A robot's camera head turns on two worm drives, pan and tilt, and each needs one worm, 120 a year. The bronze wheel is bought: 40 teeth, module 1.5, throated for a single-start right-hand worm of 18 mm pitch diameter, at a centre distance of 39 mm. From the middle of the mesh, angular contact bearings of 10 × 26 × 8 mm lie between 29 and 37 mm on each side. A gearmotor gives 0.65 N m at 265 rpm through a 6 mm shaft with a flat, which enters from one end and reaches to 18 mm from the middle. The drive has no brake, so the head must stay put unpowered. A hand on the cameras pushes the worm along its axis with 1.3 kN. It runs greased inside a sealed housing.

Holding without a brake asks for a shallow thread. One start of module 1.5 on 18 mm gives a lead angle of 4.8°, below the friction angle of about 6° that greased steel on bronze has at rest, so the wheel can't start the worm. The margin is small, and jolts can still let the head creep, so the hold has to be tried unpowered and shaken, with the grease that it will run in.

I turn it from 42CrMo4 and cut the thread with a form tool. The thread is then hardened, since it slides on the wheel all its life, and the 10 mm journals are ground for the bearings.

The thread is 26 mm long, which covers the teeth in mesh. Shanks of 13 mm on both sides form the shoulders that pass the axial load to the bearings. Under the hand's 1.3 kN the bending is about 14 N m, or 48 MPa at the 14.25 mm root.

One end is bored 6.02 mm, 20 mm deep, so the motor's shaft plugs straight in without a coupling. An M3 set screw through the shank bears on its flat.

CAD program (build123d, mm):

```python
"""Worm."""

import math
from functools import cache
from build123d import *

WORM_FIT = 0.006
MODULE = 1.5
WORM_D = 18
WORM_SPAN = 29
WORM_BALL_W = 8
WORM_LEAD = math.pi * MODULE
UP, DOWN, REAR, FRONT, RIGHT, LEFT = (Vector(v) for v in [(0, 0, 1), (0, 0, -1), (1, 0, 0), (-1, 0, 0), (0, 1, 0), (0, -1, 0)])
ABOVE, BELOW = (Align.CENTER, Align.CENTER, Align.MIN), (Align.CENTER, Align.CENTER, Align.MAX)


def facing(spots, way):
    """A place at each spot, with z along way."""
    return [Plane(spot, z_dir=way).location for spot in spots]


def outline(corners, radius=0, plane=Plane.XY):
    """A sketch through corners, which radius rounds."""
    area = sum(a[0] * b[1] - a[1] * b[0] for a, b in zip(corners, [*corners[1:], corners[0]]))
    with BuildSketch(plane) as sketch:
        Polygon(*(corners if area > 0 else corners[::-1]), align=None)
        if radius:
            fillet(sketch.vertices(), radius)
    return sketch.sketch


def turn(section, mode=Mode.ADD):
    """Revolves a half section of (radius, z) about z."""
    revolve(outline(section, plane=Plane.XZ), Axis.Z, mode=mode)


def hole(spots, way, d, depth):
    with Locations(*facing(spots, way)):
        Cylinder(d / 2, depth, align=BELOW, mode=Mode.SUBTRACT)


def drilled(spots, way, d, depth):
    """Blind holes that end in the drill's point."""
    hole(spots, way, d, depth)
    with Locations(*facing([Vector(s) - way * depth for s in spots], -way)):
        Cone(d / 2, 0, 0.3 * d, align=ABOVE, mode=Mode.SUBTRACT)


WORM_END, WORM_HALF, WORM_GRUB, WORM_SHANK = WORM_SPAN + WORM_BALL_W, 13, 23, 6.5
WORM_JOURNAL = (10 + WORM_FIT) / 2
WORM_HALF_SECTION = [(WORM_D / 2 + MODULE, WORM_HALF), (WORM_SHANK, WORM_HALF), (WORM_SHANK, WORM_SPAN), (WORM_JOURNAL, WORM_SPAN), (WORM_JOURNAL, WORM_END - 0.3), (4.7, WORM_END), (0, WORM_END)]
WORM_SECTION = [*((r, -z) for r, z in WORM_HALF_SECTION[::-1]), *WORM_HALF_SECTION]
WORM_GROOVE = WORM_LEAD / 2 - 2.5 * MODULE * math.tan(math.radians(20))  # width at the root


@cache
def make_worm():
    """One start, right-handed."""
    root, tip, flank = WORM_D / 2 - 1.25 * MODULE, WORM_D / 2 + 2 * MODULE, 3.25 * MODULE * math.tan(math.radians(20))
    with BuildPart() as worm:
        turn(WORM_SECTION)
        section = outline([(root, -WORM_GROOVE / 2), (tip, -WORM_GROOVE / 2 - flank), (tip, WORM_GROOVE / 2 + flank), (root, WORM_GROOVE / 2)], plane=Plane.XZ)
        groove = sweep(section, Edge.make_helix(WORM_LEAD, WORM_LEAD, WORM_D / 2), is_frenet=True, mode=Mode.PRIVATE)
        for k in range(-4, 4):
            add(Pos(0, 0, k * WORM_LEAD) * groove, mode=Mode.SUBTRACT)
        drilled([(0, 0, WORM_END)], UP, 6.02, 20)
        hole([(0, WORM_SHANK, WORM_GRUB)], RIGHT, 3, WORM_SHANK)
    return worm.part


result = make_worm()
```
